- The upper half of a microwave reactor's housing, over mains parts. Solvent (DMF) drips on it.
- Datum, mm: the vessel's axis, y rearward, z from the bench.
- The lower housing ends at z = 160. Outline: half an ellipse in front, centred at y = 6, half-width 178, reach 122; sides close in by 26 each toward the rear at y = 314; corners R36. A lip 3 high stands 1.7 inside it.
- M4 threads in faces at z = 177: (±52, 56) and (±80, 284).
- A locking collar passes through on the axis, Ø76 over its lugs; its knob, Ø86, turns at z = 209.
- The collar's seat below is Ø96 and reaches z = 201.7 with its screws.
- A deck hangs above at z = 209.
- A membrane keypad is bonded on near the front, and its cable goes inside.
- Flame-retardant. 300 a year.

A double-curved lid with deep screw wells suits moulding. I use PC-ABS V0 with 3 mm walls, painted against solvent. DMF dissolves PC-ABS, so the paint alone guards it, and a chip or a bare edge can let it crack over the mains parts. The paint must be a two-part coat that also covers the wells, the upstands, the edges of the openings and the lower edge, where drips run off, and painted samples must stand a day under drops of DMF before the tool is cut. If they fail, the cover has to be moulded in flame-retardant PP, which DMF doesn't attack, in a tool cut for its greater shrinkage, and flame-treated where the keypad goes, as adhesive hardly holds on bare PP.

- **Height.** The top is at z = 205 and its underside at 202. That leaves only 0.3 mm over the seat's screws, to be checked on the first mouldings.
- **Seam.** The four screws pull the cover onto the faces at z = 177. Its lower edge is at 161, 1 mm clear of the lower housing, so the seam never takes the clamping force. A rebate goes over the lip.
- **Wells.** They are 12 mm wide with 2° of draft and 3 mm floors.
- **Collar opening.** It is 78 mm at its narrowest, 1 mm clear of the lugs all round.
- **Drips.** Upstands 2.5 mm high surround the collar opening and the two front wells. At z = 207.5 they stay under the knob and the deck.
- **Keypad.** Its cable enters by a 16 × 5 mm slot.

The part in CadQuery (millimetres):

```python
"""Reactor cover. The origin lies 86 behind the vessel's axis, so y is 86 less here than in the brief."""

import math
import cadquery as cq

BOTH = (-1, 1)
CLEAR = {3: 3.4, 4: 4.5, 5: 5.5, 8: 8.3, 12: 12.3, 20: 20.3}
BOW_Y, SHELL_WALL, SEAM_Z, LIP_H = -80, 3, 160, 3
SEAM = 1  # the cover is screwed onto the faces at z = 177, and stands this far clear of the lower housing's edge and lip
INSIDE_R = 3  # rounds the cover's inside edges at z = 189 and 202
REAR_TAPER, REAR_CORNER = 26, 36
COVER_ROWS = [[(SEAM_Z + SEAM, 178, 122, 228), (174, 177, 120.5, 227), (191, 174, 116, 224)], [(191, 174, 116, 224), (203.5, 160, 89, 212)], [(203.5, 160, 89, 212), (205, 156, 84, 208)]]
COVER_ROOM = [[(SEAM_Z - 1, 175, 119, 225), (174, 174, 117.5, 224), (189, 171, 113, 221)], [(189, 171, 113, 221), (202, 157, 85, 208)]]
REACTOR_TOP = COVER_ROWS[-1][-1][0]
KEYPAD_SLOT, KEYPAD_SLOT_Y = (16, 5), -180
FRONT_WELLS, REAR_WELLS, WELL_D, WELL_WALL, WELL_DRAFT = [(s * 52, -30) for s in BOTH], [(s * 80, 198) for s in BOTH], 12, 2, 2
COVER_HOLE, UPSTAND_H, UPSTAND_WALL = 78, 2.5, 2  # upstands keep spills out of the openings
CAVITY_Y = -86
CAVITY_TOP = 172
LID_T = 5
LID_TOP = CAVITY_TOP + LID_T


def cones(points, low_d, high_d, z, height):
    """Upright cones that stand on z at the points."""
    cone = cq.Solid.makeCone(low_d / 2, high_d / 2, height, cq.Vector(0, 0, z))
    return cq.Workplane().pushPoints(points).eachpoint(lambda loc: cone.moved(loc))


def plan(z, half, bow, rear, inset=0):
    """The reactor's outline at one height: an elliptical bow, and sides that close in toward the rear."""
    half, bow, rear = half - inset, bow - inset, rear - inset
    # the sides are arcs that leave the bow straight toward the rear
    length = rear - BOW_Y
    radius = (REAR_TAPER**2 + length**2) / (2 * REAR_TAPER)
    angle = math.atan2(length, radius - REAR_TAPER) / 2
    mid_x = half - radius * (1 - math.cos(angle))
    mid_y = BOW_Y + radius * math.sin(angle)
    outline = (
        cq.Workplane(origin=(0, 0, z))
        .moveTo(-half, BOW_Y)
        .ellipseArc(half, bow, 180, 360)
        .threePointArc((mid_x, mid_y), (half - REAR_TAPER, rear))
        .lineTo(REAR_TAPER - half, rear)
        .threePointArc((-mid_x, mid_y), (-half, BOW_Y))
        .wire()
    )
    return outline.val().fillet2D(REAR_CORNER - inset, outline.vertices(">Y").vals())


def skin(bands):
    """A solid through the outlines: smooth within each band, with a crease between bands."""
    solid = cq.Workplane()
    for rows in bands:
        solid = solid.union(cq.Solid.makeLoft([plan(*row) for row in rows]), clean=False)
    return solid.clean()


def creases(solid, *heights):
    """The edges that run round it at those heights."""
    return solid.edges().filter(
        lambda edge: any(all(abs(edge.positionAt(t).z - z) < 0.01 for t in (0, 0.5, 1)) for z in heights)
    )


def wells(points, diameter, floor):
    """Drafted openings as solids, from their floor up past the cover's upstands."""
    height = REACTOR_TOP + UPSTAND_H + 1 - floor
    return cones(points, diameter, diameter + 2 * height * math.tan(math.radians(WELL_DRAFT)), floor, height)


def upstands(points, diameter, floor):
    """The solids round the wells' mouths."""
    foot = diameter + 2 * (REACTOR_TOP - floor) * math.tan(math.radians(WELL_DRAFT)) + 2 * UPSTAND_WALL
    return cones(points, foot, foot - 0.2, REACTOR_TOP, UPSTAND_H)


def cover_room():
    room = creases(skin(COVER_ROOM), *[row[0] for row in COVER_ROOM[1]]).fillet(INSIDE_R)
    lip = cq.Solid.extrudeLinear(
        plan(SEAM_Z + SEAM + LIP_H, *COVER_ROWS[0][0][1:], 1.5), [], cq.Vector(0, 0, -(LIP_H + 2 * SEAM))
    )
    return room.union(lip).cut(wells(FRONT_WELLS + REAR_WELLS, WELL_D + 2 * WELL_WALL, LID_TOP))


def cover_outside():
    return (
        skin(COVER_ROWS)
        .union(upstands([(0, CAVITY_Y)], COVER_HOLE, REACTOR_TOP - SHELL_WALL))
        .union(upstands(FRONT_WELLS, WELL_D, LID_TOP + SHELL_WALL))
        .cut(wells(FRONT_WELLS + REAR_WELLS, WELL_D, LID_TOP + SHELL_WALL))
    )


def make_reactor_cover():
    screw_holes = (
        cq.Workplane(origin=(0, 0, LID_TOP + SHELL_WALL))
        .pushPoints(FRONT_WELLS + REAR_WELLS)
        .circle(CLEAR[4] / 2)
        .extrude(-SHELL_WALL)
    )
    keypad_slot = (
        cq.Workplane(origin=(0, KEYPAD_SLOT_Y, REACTOR_TOP))
        .placeSketch(cq.Sketch().rect(*KEYPAD_SLOT).vertices().fillet(2))
        .extrude(-16, taper=1)
    )
    return (
        cover_outside()
        .cut(cover_room())
        .cut(wells([(0, CAVITY_Y)], COVER_HOLE, REACTOR_TOP - SHELL_WALL))
        .cut(screw_holes)
        .cut(keypad_slot)
    )


result = make_reactor_cover()
```
